This part is both thumb button and pump. Pressing it drives washing-up liquid out of a sealed handle through a valve, and it must come back by itself against 0.5 kPa of suction.

It sits in a black copolyester collar. Measured from the collar's flat underside, on the button's axis: the hole is 32.6 × 23.8 mm and narrows upward by 1° a side; the ledge round it is a saddle of 38 mm radius across the handle, lowest at 1.25 mm. The collar's outside is an ellipsoid, half axes 26.5 × 16.4 × 17.6 mm, centred 7.95 mm below the datum. Below the hole, 20 mm are free.

A full press should displace at least 2.5 mL with no more than 30 N. The joint to the collar must hold 20 kPa. Soap, water, 70 °C. Yearly need: 500,000.

A rubber dome can be wall, seal and spring in one, so I choose TPE, moulded as a second shot onto the collar. It bonds on the ledge and down the hole, where a 0.7 mm lining adds area.

The dome is 1.1 mm thick and continues the collar's ellipsoid. A narrow groove round it lets the steel shut on the collar. With a 9 mm stroke, the 609 mm² opening sweeps 5.5 mL, of which about half is displaced: an estimated 2.7 mL, at up to 22 N. Both need samples.

A fingertip alone would only dent a thin dome locally. So the middle is a pad 4 mm thick, about 23 × 16 mm underneath, dished on top for the thumb. It is fed from below, which keeps the gate mark out of sight; a short sprue stub stays there. The pad may sink slightly.

CAD program (FreeCAD, mm):

```python
"""Button.

x runs along the handle and z up from the handle's axis. The collar's flat underside is at z = 13.15 (COLLAR_Z), the button's axis at x = -93.5.
"""

import FreeCAD as App
import Part
from FreeCAD import Vector
from math import radians, tan

DRAFT = 1
ROOT_R = 0.7
RIDGE_H = 0.35
BUTTON_X = -93.5
SEAM_Z, SEAM_R = 14.4, 38  # the ledge round the collar's hole, a saddle: its lowest height and its radius
CROWN = (26.5, 16.4, 17.6)
CROWN_Z = 5.2
COLLAR_HOLE = (16.3, 11.9)
DOME, DOME_T, PAD_Z, PAD_R = (16.9, 13.5), 1.1, 20.6, 45
PAD_T, PAD_BOSS, LINING_T, SPRUE_D = 4, (11.5, 8), 0.7, 2.5
LAND_Z = 12.8
COLLAR_Z = LAND_Z + RIDGE_H


def crown(inset=0):
    """The ellipsoid on which collar and dome lie."""
    a, b, c = (h - inset for h in CROWN)
    ball = Part.makeSphere(1).rotated(Vector(0, 0, 0), Vector(0, 1, 0), 90)
    form = ball.transformGeometry(App.Matrix(a, 0, 0, 0, 0, b, 0, 0, 0, 0, c, 0, 0, 0, 0, 1))
    return form.translated(Vector(BUTTON_X, 0, CROWN_Z))


def oval_post(half_axes, grow=0, draft=-DRAFT, foot=0):
    """An upright oval through the button, of that size at the seam; it widens upward by the draft."""

    def oval(z):
        a, b = (h + grow + (z - SEAM_Z) * tan(radians(draft)) for h in half_axes)
        return Part.Wire(Part.Ellipse(Vector(BUTTON_X, 0, z), a, b).toShape())

    return Part.makeLoft([oval(foot), oval(2 * SEAM_Z)], True)


def roller(x, z, radius):
    """A cylinder that lies across the handle."""
    return Part.makeCylinder(radius, 60, Vector(x, -30, z), Vector(0, 1, 0))


def button_form():
    dome = crown().common(oval_post(DOME))  # a narrow groove stays round it, where the steel shuts on the collar
    dome = dome.common(roller(BUTTON_X, SEAM_Z + SEAM_R, SEAM_R))
    # lines the collar's hole and covers its edge
    lining = crown(DOME_T / 2).common(oval_post(COLLAR_HOLE, foot=COLLAR_Z))
    return dome.fuse(lining).cut(roller(BUTTON_X, PAD_Z + PAD_R, PAD_R))  # dished thumb pad


def button_room():
    """The dome's inside; a boss stiffens the pad, so that a fingertip drives all of it."""
    room = crown(DOME_T).common(oval_post(COLLAR_HOLE, -LINING_T))
    room = room.cut(oval_post(PAD_BOSS, -0.3, 5 * DRAFT, PAD_Z - PAD_T))
    room = room.makeFillet(ROOT_R, [edge for edge in room.Edges if edge.BoundBox.ZMin > PAD_Z - PAD_T + 1])
    # stub of the sprue
    stub = Part.makeCone(SPRUE_D / 2, SPRUE_D / 2 + 0.2, PAD_T, Vector(BUTTON_X, 0, COLLAR_Z))
    return room.cut(stub)


result = button_form().cut(button_room())
Part.show(result)
```
